A turbomolecular pump needs 200 rotors a year, each turning at 54,000 rpm (anticlockwise from above) and up to 120 °C in vacuum, balanced to G2.5, to pump at least 90 l/s of nitrogen with 10⁷ compression. Heights run from the underside of the lowest of ten stator rims, which start at 0 to 40.8 mm in steps of 6.8, then 47.6, 56.6 and 65.6; their vanes lean 20° (seven), 26° (two) and 36°, span 0.7 mm below to 1.4, 2.2 and 3.3 mm above, and have inner bores of Ø88, 84 and 68, within a Ø117.4 bore that narrows above 77 mm. The shaft offers a Ø9.515 seat between a Ø16 shim at 27.5 mm and an M8 nut at 59.5 mm; a fixed Ø38 bearing tower rises inside to 26.5 mm, from a flange at −3.5 mm whose screw heads reach 0.5 mm within Ø71.

Blades must move at a fair part of the speed of nitrogen molecules, about 470 m/s. A 116 mm rotor gives π × 0.116 × 900 = 328 m/s and leaves 0.7 mm at the tips. One row at 36° takes gas in; two at 26° and seven at 20° compress it.

It is turned and five-axis milled in one piece, since separate discs would each need their own fit. The longest blades see ρω²(0.058² − 0.038²)/2 = 86 MPa at the root. The hub is worse, an estimated 240 MPa, hence 7075-T6. The outlet roots stand 2.7 mm apart, enough for a 2.5 mm cutter reaching 10 mm.

The bell lets the bearing stand inside, and its 76 mm mouth clears the screw heads by 2.5 mm. The 9.5 mm bore is 0.015 mm tight and opens 0.022 mm at 120 °C, so the warmed rotor slides on. Both hub ends are free 16 mm bosses, so speed opens the fit less there. Tapped holes take balancing screws and a puller.

The model, in build123d:

```python
"""Rotor. It stands on z = 0, which is 1 mm below the underside of the lowest stator rim.

HUB_TOP and the names in _Z are heights from the pump's foot, 81.5 mm below that rim.
"""

from collections import namedtuple
from itertools import accumulate
from math import cos, radians, sin, tan
from build123d import *

EDGE = 0.4  # chamfer
Thread = namedtuple("Thread", "d pitch depth drill drill_depth")  # a blind tapped hole
BODY_Z = 55
STACK_FOOT = 26.5
BLIND_M3, BLIND_M4 = Thread(3, 0.5, 4, 2.5, 5.5), Thread(4, 0.7, 7.5, 3.3, 9.5)
BEARING_W = 8
UPPER_BEARING_Z = 100
SHIM_T = 1
HUB_BORE = 9.5
NUT_TRIM_R = 7
ROTOR_TRIM_R = 17
Stage = namedtuple("Stage", "root_r angle blades blade_t row_h row_lift vanes pitch")
OUTLET = Stage(root_r=48, angle=20, blades=30, blade_t=0.7, row_h=2.8, row_lift=2.3, vanes=72, pitch=6.8)
MIDDLE = Stage(root_r=46, angle=26, blades=30, blade_t=0.7, row_h=4, row_lift=3.3, vanes=60, pitch=9)
INLET = Stage(root_r=38, angle=36, blades=22, blade_t=0.9, row_h=6, row_lift=4.3, vanes=56, pitch=12)
STAGES = [OUTLET] * 7 + [MIDDLE] * 2 + [INLET]
TIP_R = 58
INNER_RING_W, DRUM_GAP = 4, 0.8
STATOR_Z = list(accumulate((s.pitch for s in STAGES[:-1]), initial=BODY_Z + STACK_FOOT))
ROTOR_Z = STATOR_Z[0] - 1  # its skirt fills the last stator's bore
ROWS = [(s, z + s.row_lift - ROTOR_Z) for s, z in zip(STAGES, STATOR_Z)]
ROTOR_H = ROWS[-1][1] + INLET.row_h
HUB_Z, HUB_TOP = UPPER_BEARING_Z + BEARING_W + SHIM_T, 141
BOSS_R, BOSS_H, BOSS_FILLET = 8, 9, 4  # both ends of the hub stand free of the disc, so that speed doesn't open their fit
BELL_R, BELL_MOUTH_R, BELL_MOUTH_H, NUT_ROOM_R = 30, 38, 20, 27


def section(profile):
    """Half section through the axis, from (radius, height) corners."""
    return Face(Wire.make_polygon([(r, 0, z) for r, z in profile]))


def ring(inner, outer, low, high):
    return section([(inner, low), (outer, low), (outer, high), (inner, high)])


def bore(plane, d, depth, places=((0, 0),)):
    """Flat-bottomed holes into the part being built."""
    with BuildSketch(plane, mode=Mode.PRIVATE) as holes:
        with Locations(*places):
            Circle(d / 2)
    extrude(holes.sketch, amount=-depth, mode=Mode.SUBTRACT)


def tapped(plane, thread, places=((0, 0),)):
    bore(plane, thread.drill, thread.drill_depth, places)
    bore(plane, thread.d, thread.depth, places)


def circle_of(radius, angles):
    return [(radius * cos(radians(a)), radius * sin(radians(a))) for a in angles]


NUT_TRIM_HOLES, ROTOR_TRIM_HOLES = (circle_of(r, range(0, 360, 60)) for r in (NUT_TRIM_R, ROTOR_TRIM_R))
PULLER_HOLES = circle_of(ROTOR_TRIM_R, range(30, 360, 120))


def drum_radius(stage):
    return stage.root_r - INNER_RING_W - DRUM_GAP


BELL = [(BELL_MOUTH_R, 0), (BELL_MOUTH_R, BELL_MOUTH_H), (BELL_R, BELL_MOUTH_H + BELL_MOUTH_R - BELL_R), (BELL_R, HUB_Z - ROTOR_Z)]


def blade(stage):
    """One rotor blade along +x. The rotor turns anticlockwise from above, so the upper edge leads."""
    lean, wide = stage.row_h / 2 / tan(radians(stage.angle)), stage.blade_t / 2 / sin(radians(stage.angle))
    with BuildPart() as part:
        with BuildSketch(Plane.YZ.offset(stage.root_r - 1)):
            Polygon((-lean - wide, 0), (wide - lean, 0), (lean + wide, stage.row_h), (lean - wide, stage.row_h), align=None)
        extrude(amount=TIP_R)
        Cylinder(TIP_R, 4 * stage.row_h, rotation=(0, 0, 180), mode=Mode.INTERSECT)
    return part.part


HOLLOWS = [(BELL_R, HUB_Z - ROTOR_Z, 1), (NUT_ROOM_R, HUB_TOP - ROTOR_Z, -1)]
DISC_TOP = HUB_TOP - BOSS_H - ROTOR_Z

blades, drum, below = {s: blade(s) for s in set(STAGES)}, [], 0
for stage, z in ROWS:
    drum += [(drum_radius(stage), below), (drum_radius(stage), z), (stage.root_r, z), (stage.root_r, z + stage.row_h)]
    below = z + stage.row_h
hub = [(HUB_BORE / 2, HUB_TOP - ROTOR_Z), (HUB_BORE / 2, HUB_Z - ROTOR_Z + EDGE), (HUB_BORE / 2 + EDGE, HUB_Z - ROTOR_Z)]
with BuildPart() as rotor:
    revolve(section([*drum, (NUT_ROOM_R, ROTOR_H), (NUT_ROOM_R, HUB_TOP - ROTOR_Z), *hub, *BELL[::-1]]), Axis.Z)
    for radius, mouth, inward in HOLLOWS:
        hollow = ring(BOSS_R, radius, mouth, mouth + inward * BOSS_H)
        floor = hollow.vertices().group_by(Axis.Z)[inward > 0]
        revolve(hollow.fillet_2d(BOSS_FILLET, floor), Axis.Z, mode=Mode.SUBTRACT)
    tapped(Plane.XY.offset(DISC_TOP), BLIND_M3, ROTOR_TRIM_HOLES)
    tapped(Plane.XY.offset(DISC_TOP), BLIND_M4, PULLER_HOLES)
    add([Location((0, 0, z), 360 * k / s.blades) * blades[s] for s, z in ROWS for k in range(s.blades)])

result = rotor.part
```
